- Upper half of the housing that holds a drone's motor on the end of its arm.
- Datum: motor axis at x = 0, arm axis at z = 0; x points outward, in mm.
- Arm: a 30 mm carbon tube that ends at x = −38, with a 4.1 mm hole in its top at x = −64.
- Motor: 28 to 36 diameter, M3 screws on 16 x 19 or 19 x 25, shaft end below its base. It needs cooling air.
- Three leads with 3.5 mm plugs go from the motor into the tube, past its cut edge.
- Lower half: meets this one at z = 0, with M3 screws at (−73.5, ±19), (−49.5, ±19) and three on a 23.5 radius about the motor, the first at x = 23.5.
- Propeller blades turn 26 or more above the motor's base.
- Thrust 18 N upward. Outdoors; 12,000 a year.

The shell must grip, seat and shroud in one piece, so it is injection moulded in PA6-GF30, stiff enough for a 3 mm motor seat.

The sleeve is 52 mm long with 2.5 mm round the tube, until the head's room opens into it: 35 mm in above the tube, about 40 mm in below. So of the 46 mm of tube inside, 40 mm resist the thrust, which gives 18 x 84 / 40 = 38 N under the tube, where the lower half's bore ends. The sleeve's split face is set back 0.2 mm, so the four side screws squeeze the tube before the halves touch. A 4 mm peg enters the tube's hole and keeps the motor upright.

The motor sits in a 39 mm well, 9.5 mm above the arm's axis. Four slots cover both screw patterns; a 9.8 mm hole clears the shaft and four 6.5 mm vents pass air. The rim ends 19 mm above the seat, 7 mm under the lowest blades.

A window in the well lets the leads out, and a rib guards them from the tube's edge. Hexagon pockets lie over the screw holes. The skin is 2.2 mm thick.

The model, in CadQuery:

```python
"""Pod top. x runs from the mouth of the sleeve, so the motor's axis is at x = 84."""

import math
import cadquery as cq

M3_HOLE = 3.2
ARM_D = 30
POD_WALL, SLEEVE_D, SLEEVE_L, CLAMP_GAP = 2.2, 35, 52, 0.4
POD_ROWS = [(24, 11, -12, 15), (36, 15, -15.5, 19.5), (48, 20, -20, 24), (62, 24.5, -23, 28), (115, 26, -24, 28.5)]  # x, half width, bottom, top
POD_NOSE = 39
POD_CHEEK = ((46, 17.6), (76, 26), 4)  # a flat on each side: from, to, lean
MOTOR_X, WELL_D, SEAT_Z, SEAT_T = 84, 39, 9.5, 3  # the well takes outrunner motors of 28 to 36
SHAFT_HOLE_D, VENT_D, VENT_R, MOTOR_PATTERN = 9.8, 6.5, 12, (16, 19, 25)  # M3 motor screws on ISO 7089 washers, at 0.3 N m: 16 x 19 and 19 x 25
WIRE_WINDOW = (12, 7)  # width, height over the seat: three leads with 3.5 mm plugs
CLAMP_X, CLAMP_Y, CLAMP_BOSS_D, CLAMP_BOSS_H = (10.5, 34.5), 19, 8.6, 7.8
HEAD_SCREW_R = 23.5
NUT_POCKET, POCKET_Z = 5.7, 3.6  # across the flats, for an M3 cap screw's head in this half and an ISO 10511 M3 lock nut in the lower; the pocket's floor
TUBE_DEPTH, RIB_GAP, RIB_T, RIB_BORE, PEG_D, PEG_X, PEG_L = 46, 0.7, 1.6, 24, 4, 20, 2


def polar(radius, angle, about=(0, 0)):
    return about[0] + radius * math.cos(math.radians(angle)), about[1] + radius * math.sin(math.radians(angle))


def section(x, half, top, mid, slope):
    """The outline across X at x: half an ellipse from its widest line at height mid up to top, leaning in from mid by slope."""
    high = top - mid
    lean = min(slope * abs(high), 0.6 * half)
    turns = [k * math.pi / 400 for k in range(401)]
    fine = [cq.Vector(x, (half - lean * math.sin(t)) * math.cos(t), mid + high * math.sin(t)) for t in turns]
    run = [0]
    for a, b in zip(fine, fine[1:]):
        run.append(run[-1] + (b - a).Length)
    points = [fine[0]]
    for k in range(1, 12):
        s = run[-1] * k / 12
        i = sum(r <= s for r in run) - 1
        points.append(fine[i] + (fine[i + 1] - fine[i]) * ((s - run[i]) / (run[i + 1] - run[i])))
    points.append(fine[-1])
    ways = [cq.Vector(0, -lean, way * high).normalized() * (run[-1] / 12) for way in (1, -1)]
    arch = cq.Edge.makeSpline(points, tangents=ways, parameters=list(range(13)), scale=False)
    return cq.Wire.assembleEdges([arch, cq.Edge.makeLine(cq.Vector(x, -half, mid), cq.Vector(x, half, mid))])


def dome(row, depth):
    """Rows that close the end row over depth with half an ellipsoid."""
    x, *sizes = row
    return [(x + depth * (1 - math.sqrt(1 - f * f)), *(size * f for size in sizes))
            for f in (0.06, 0.12, 0.2, 0.3, 0.4, 0.5, 0.6, 0.7, 0.8, 0.87, 0.93, 0.97, 0.99, 1)]


def even(rows):
    """Rows at even steps, on curves that pass through the given ones and never overshoot them."""
    steps = [math.hypot(b[0] - a[0], max(abs(v - u) for u, v in zip(a[1:], b[1:]))) for a, b in zip(rows, rows[1:])]
    rates = [[(v - u) / h for u, v in zip(a, b)] for a, b, h in zip(rows, rows[1:], steps)]
    slopes = [rates[0], *([2 * p * q / (p + q) if p * q > 0 else 0 for p, q in zip(a, b)] for a, b in zip(rates, rates[1:])), rates[-1]]
    out, count = [], min(max(round(sum(steps) / 10), 20), 48)
    for i in range(count):
        s, k = i * sum(steps) / (count - 1), 0
        while k < len(steps) - 1 and s > steps[k]:
            s, k = s - steps[k], k + 1
        t, h = s / steps[k], steps[k]
        out.append(tuple((1 + 2 * t) * (1 - t) ** 2 * a + t * (1 - t) ** 2 * h * p + t * t * (3 - 2 * t) * b + t * t * (t - 1) * h * q
                         for a, b, p, q in zip(rows[k], rows[k + 1], slopes[k], slopes[k + 1])))
    return out


def neighbours(rows):
    return [(rows[max(k - 1, 0)], rows[min(k + 1, len(rows) - 1)]) for k in range(len(rows))]


def body(rows, wall=0.0, end=0.0, draft=1.5):
    """The upper half of a smooth solid along X through rows (x, half width, bottom, top), closed at the last by a dome of depth end.
    With wall: the room inside, which runs 1 past the open mouth and 1 below the widest line."""
    past = 1 if wall else 0
    bases = [*rows[:-1], (rows[-1][0] - end, *rows[-1][1:])]
    rows = [(r[0], *(r[i] + wall * math.hypot(1, (b[i] - a[i]) / (b[0] - a[0])) * (-1 if i % 2 else 1) for i in (1, 2, 3)))
            for r, (a, b) in zip(rows, neighbours(bases))]
    mouth, *middle, last = rows
    rows = even([(mouth[0] - past, *mouth[1:]), *middle, *reversed(dome((last[0] - wall, *last[1:]), wall - end))])
    steep = [min(math.hypot(1, (b[1] - a[1]) / (b[0] - a[0])), 4) for a, b in neighbours(rows)]
    wires = [section(x, half, top, -past, math.tan(math.radians(draft)) * s) for (x, half, _, top), s in zip(rows, steep)]
    return cq.Workplane(obj=cq.Solid.makeLoft(wires))


HEAD_SCREWS = [polar(HEAD_SCREW_R, angle, (MOTOR_X, 0)) for angle in (0, 120, 240)]
CLAMP_SCREWS = [(x, side * CLAMP_Y) for x in CLAMP_X for side in (1, -1)]
POD_SCREWS = [cq.Location((x, y, 0), (0, 0, 1), 30) for x, y in CLAMP_SCREWS + HEAD_SCREWS]


def cheeks(inset):
    """What stands outside the two flats on the pod's head."""
    (x0, y0), (x1, y1), lean = POD_CHEEK
    rise = (y1 - y0) / (x1 - x0)

    def corners(x):
        flat = [(x, y0 + rise * (x - x0) - inset - abs(z) * math.tan(math.radians(lean)), z) for z in (-30, 0, 30)]
        return [cq.Vector(*p) for p in flat + [(x, 45, 30), (x, 45, -30)]]

    cheek = cq.Solid.makeLoft([cq.Wire.makePolygon(corners(x), close=True) for x in (x0 - 8, x1 + 12)], True)
    return cq.Workplane(obj=cheek).mirror("XZ", union=True)


def half_round(diameter, x0, x1, past=0):
    plane = cq.Workplane("YZ", origin=(x0, 0, 0))
    below = plane.center(0, -(diameter / 2 + past)).rect(2 * diameter, diameter).extrude(x1 - x0)
    return cq.Workplane("YZ", origin=(x0, 0, 0)).circle(diameter / 2).extrude(x1 - x0).cut(below)


def pod_skin():
    """The outside of a shell: an egg on a sleeve, with four clamp bosses."""
    bosses = (
        cq.Workplane("XY")
        .pushPoints([(x, y - math.copysign(2, y)) for x, y in CLAMP_SCREWS])
        .slot2D(4 + CLAMP_BOSS_D, CLAMP_BOSS_D, 90)
        .extrude(CLAMP_BOSS_H, taper=1)
    )
    mouth = (
        cq.Workplane("XZ")
        .polyline([(0, 0), (30 * math.tan(math.radians(1)), 30), (-5, 30), (-5, 0)])
        .close()
        .extrude(40, both=True)
    )
    return (
        body(POD_ROWS, end=POD_NOSE)
        .cut(cheeks(0))
        .union(half_round(SLEEVE_D, 0, SLEEVE_L))
        .union(bosses)
        .cut(mouth)
    )


def pod_room():
    """The inside of a shell, open toward the split: the tube's bore with its rib and peg, the room round the motor well and the head's bosses, and the wires' window."""
    floor, x0 = SEAT_Z - SEAT_T, HEAD_SCREWS[1][0]
    peg = cq.Solid.makeCone(PEG_D / 2 - 0.15, PEG_D / 2 + 0.07, PEG_L + 1, cq.Vector(PEG_X, 0, ARM_D / 2 - PEG_L))
    head_bosses = (
        cq.Workplane("XY", origin=(MOTOR_X, 0, -2))
        .polarArray(HEAD_SCREW_R + 4, 0, 360, 3)
        .slot2D(8 + CLAMP_BOSS_D, CLAMP_BOSS_D)
        .extrude(32, taper=-0.7)
    )
    well = cq.Solid.makeCone(WELL_D / 2 + 1.8, WELL_D / 2 + 2.3, 28, cq.Vector(MOTOR_X, 0, floor))
    # Where the well comes close to the skin, the slit between them is filled.
    slit = (
        cq.Workplane("XZ")
        .polyline([(x0, floor), (MOTOR_X, floor), (MOTOR_X + WELL_D, floor + 12), (MOTOR_X + WELL_D, 35), (x0, 35)])
        .close()
        .extrude(30, both=True)
    )
    return (
        body(POD_ROWS[1:], POD_WALL, end=POD_NOSE)
        .cut(cheeks(POD_WALL))
        .union(half_round(ARM_D, -1, TUBE_DEPTH + 6, past=1))
        .cut(guard_rib(TUBE_DEPTH + RIB_GAP + RIB_T / 2))
        .cut(peg)
        .cut(head_bosses)
        .cut(well)
        .cut(slit)
        .union(wire_window())
    )


def wire_window():
    """From the motor well into the room that leads to the tube: a notch in the seat's rim and an opening in the wall above it."""
    width, height = WIRE_WINDOW
    outline = cq.Sketch().rect(7.6, width + 1).vertices().fillet(1.5)
    return (
        cq.Workplane("XY", origin=(MOTOR_X - WELL_D / 2 - 1.2, 0, SEAT_Z - SEAT_T - 1))
        .placeSketch(outline)
        .extrude(SEAT_T + 1 + height, taper=4)
    )


def guard_rib(x):
    """Keeps the motor wires off the tube's cut edge. It stands clear of the tube, which the pegs locate."""
    bore = cq.Workplane("YZ", origin=(x, 0, 0)).circle(RIB_BORE / 2).extrude(3, both=True)
    return (
        cq.Workplane("XZ", origin=(x, 0, 0))
        .polyline([(-RIB_T / 2, -2), (RIB_T / 2 - 0.3, -2), (RIB_T / 2 + 0.3, 30), (-RIB_T / 2 - 0.3, 30)])
        .close()
        .extrude(30, both=True)
        .cut(bore)
    )


def pod_openings():
    """Screw holes with their hexagon pockets, and the motor well with its shaft hole, vents and slots."""
    depth, corner = 24, math.cos(math.radians(30))
    pocket = (
        cq.Workplane("XY", origin=(0, 0, POCKET_Z))
        .polygon(6, NUT_POCKET / corner)
        .workplane(offset=depth)
        .polygon(6, (NUT_POCKET + 2 * depth * math.tan(math.radians(0.6))) / corner)
        .loft()
        .val()
    )
    pockets = cq.Workplane("XY").pushPoints(POD_SCREWS).eachpoint(lambda loc: pocket.moved(loc), True, combine=True)
    holes = cq.Workplane("XY").pushPoints(POD_SCREWS).circle(M3_HOLE / 2).extrude(POCKET_Z + 0.5, both=True)
    well = cq.Workplane(obj=cq.Solid.makeCone(WELL_D / 2, WELL_D / 2 + 0.4, 24, cq.Vector(MOTOR_X, 0, SEAT_Z)))
    seat = (
        cq.Workplane("XY", origin=(MOTOR_X, 0, SEAT_Z - SEAT_T))
        .circle(SHAFT_HOLE_D / 2)
        .polarArray(VENT_R, 0, 360, 4)
        .circle(VENT_D / 2)
    )
    for small, large, angle in zip(MOTOR_PATTERN, MOTOR_PATTERN[1:], (45, 135)):
        seat = seat.polarArray((small + large) / 4, angle, 360, 2).slot2D((large - small) / 2 + M3_HOLE, M3_HOLE)
    return pockets.union(holes).union(well).union(seat.extrude(SEAT_T + 0.5))


def pod_gap():
    """The sleeve's halves stand apart, so that their screws squeeze the tube."""
    return cq.Workplane("XY").box(2 * (SLEEVE_L + 10), 60, CLAMP_GAP)


result = pod_skin().cut(pod_room()).cut(pod_openings()).cut(pod_gap())
```
